The sloping control panel of a benchtop mill closes the frame in front and holds a touch panel and two button plates. Datum: middle of the top edge, on the outer face; y down the slope, z outward; mm.

- Side plates at x ±157; M4 screws enter the ends at y 36 and 106, z -7.5, and reach 8 deep.
- Touch panel centred at y 76.5: body 191.4 x 137.4, bezel 204 x 150. Its clips bear on the rear face at z -15.
- Button plates 42 x 143 x 3, centred at x ±127, y 76.5, to lie flush; M3 screws 13 and 66 from each centre. Behind them the buttons need an opening 34 x 122.
- An earth lead is screwed on behind at x 103, y 76.5.
- Slope length available: 153.
- A hand may push with 100 N.
- 300 a year.

Three openings leave little metal, and the ends must also take screws. A folded sheet would need added blocks for those threads. I mill the console from 20 mm 6061-T6 plate to 15 mm and powder coat it.

The panel's opening is 192 x 138 mm and leaves 7.5 mm above and below. Each button plate lies in a recess 3 mm deep with 0.3 mm of play all round. The window behind it is smaller than the plate, so a push on a button goes into a ledge and not into the M3 screws.

Outside each window 13 mm of metal remains, at least 12 mm thick, enough for the side screws' holes, which end about 11 mm in. Between panel and window there is a 14 mm web. The panel's clips bear on it, and the earth screw is tapped into it from behind, so no hole shows in front.

The model, in build123d:

```python
"""Console."""

import math
from typing import NamedTuple
from build123d import *

X, Y, Z = Vector(1, 0, 0), Vector(0, 1, 0), Vector(0, 0, 1)
BOTH = (-1, 1)
CUT = Mode.SUBTRACT
CAP = "Cap screw"
BUTTON = "Button screw"
PAN = "Pan screw"
PITCH = {3: 0.5, 4: 0.7, 5: 0.8, 6: 1.0, 8: 1.25}


def on(normal, points):
    """Places at the points, each with its z along the normal."""
    return [Plane(origin=point, z_dir=normal).location for point in points]


def grid(xs, ys, zs):
    return [(x, y, z) for x in xs for y in ys for z in zs]


def pair(half, middle=0):
    return (middle - half, middle + half)


def lifted(places, by):
    return [place * Pos(0, 0, by) for place in places]


class Screws(NamedTuple):
    """Like screws or studs. Their places lie on the face that holds them, z toward the head or nut."""

    kind: str
    m: int
    length: int
    grip: float
    places: list

    def at(self, *frames):
        return self._replace(places=[frame * place for frame in frames for place in self.places])


SIDE_IN = 157
CONSOLE_LENGTH = 153
CONSOLE_T = 15
PANEL_CUTOUT = (192, 138)
PANEL = Pos(0, CONSOLE_LENGTH / 2, 0)
CONTROL_X, CONTROL_T, CONTROL_PLATE, CONTROL_WINDOW, CONTROL_PLAY = 127, 3, (42, 143), (34, 122), 0.3
STOP_PLATE, SWITCH_PLATE = (PANEL * Pos(x, 0, 0) for x in pair(CONTROL_X))
EARTH_TAG_T = 1
LOCK_WASHER_T = 0.5
CONSOLE_EARTH = Plane((103, CONSOLE_LENGTH / 2, -CONSOLE_T), -Y, -Z).location


def sides(x, points):
    """Places on both flanks, at (y, z), pointing outward."""
    return [place for s in BOTH for place in on(s * X, [(s * x, y, z) for y, z in points])]


CONSOLE_SCREWS = Screws(CAP, 4, 20, 12, sides(SIDE_IN, [(s, -CONSOLE_T / 2) for s in (36, 106)]))
CONTROL_SCREWS = Screws(BUTTON, 3, 8, CONTROL_T, on(Z, grid(pair(13), pair(CONTROL_PLATE[1] / 2 - 5.5), [-CONTROL_T])))


def earth_screw(place, turns=(0,)):
    """The screw over a toothed washer and one ring terminal for each turn."""
    return Screws(PAN, 4, 8 if len(turns) < 3 else 10, LOCK_WASHER_T + len(turns) * EARTH_TAG_T, [place])


def slab(xs, ys, zs, mode=Mode.ADD):
    """A block between two values on each axis."""
    with Locations((min(xs), min(ys), min(zs))):
        Box(*(max(v) - min(v) for v in (xs, ys, zs)), align=Align.MIN, mode=mode)


def rod(places, d, start, end, mode=Mode.ADD):
    """A cylinder along each place's z."""
    with Locations(*lifted(places, (start + end) / 2)):
        Cylinder(d / 2, abs(end - start), mode=mode)


def tap_holes(places, m, depth):
    rod(places, m, -depth, 0, CUT)
    rod(places, m - PITCH[m], -depth - 2 * PITCH[m], 0, CUT)


def tap(screws, through=0):
    """Tapped holes: through a wall of that thickness, or blind, 1.5 pitches past the tip."""
    if through:
        rod(screws.places, screws.m, -through, 0, CUT)
    else:
        tap_holes(screws.places, screws.m, math.ceil(2 * (screws.length - screws.grip + 1.5 * PITCH[screws.m])) / 2)


def rounded(places, width, height, radius):
    """A sketch of rounded rectangles, one at each place."""
    with BuildSketch(*places) as sketch:
        RectangleRounded(width, height, radius)
    return sketch.sketch


plates = [STOP_PLATE, SWITCH_PLATE]
with BuildPart() as console:
    slab(pair(SIDE_IN), (0, CONSOLE_LENGTH), (-CONSOLE_T, 0))
    extrude(rounded([PANEL], *PANEL_CUTOUT, 5.5), -CONSOLE_T, mode=CUT)
    extrude(rounded(plates, *(size + 2 * CONTROL_PLAY for size in CONTROL_PLATE), 5.5), -CONTROL_T, mode=CUT)
    extrude(rounded(plates, *CONTROL_WINDOW, 5.5), -CONSOLE_T, mode=CUT)
    for screws in (CONSOLE_SCREWS, CONTROL_SCREWS.at(*plates), earth_screw(CONSOLE_EARTH)):
        tap(screws)

result = console.part
```
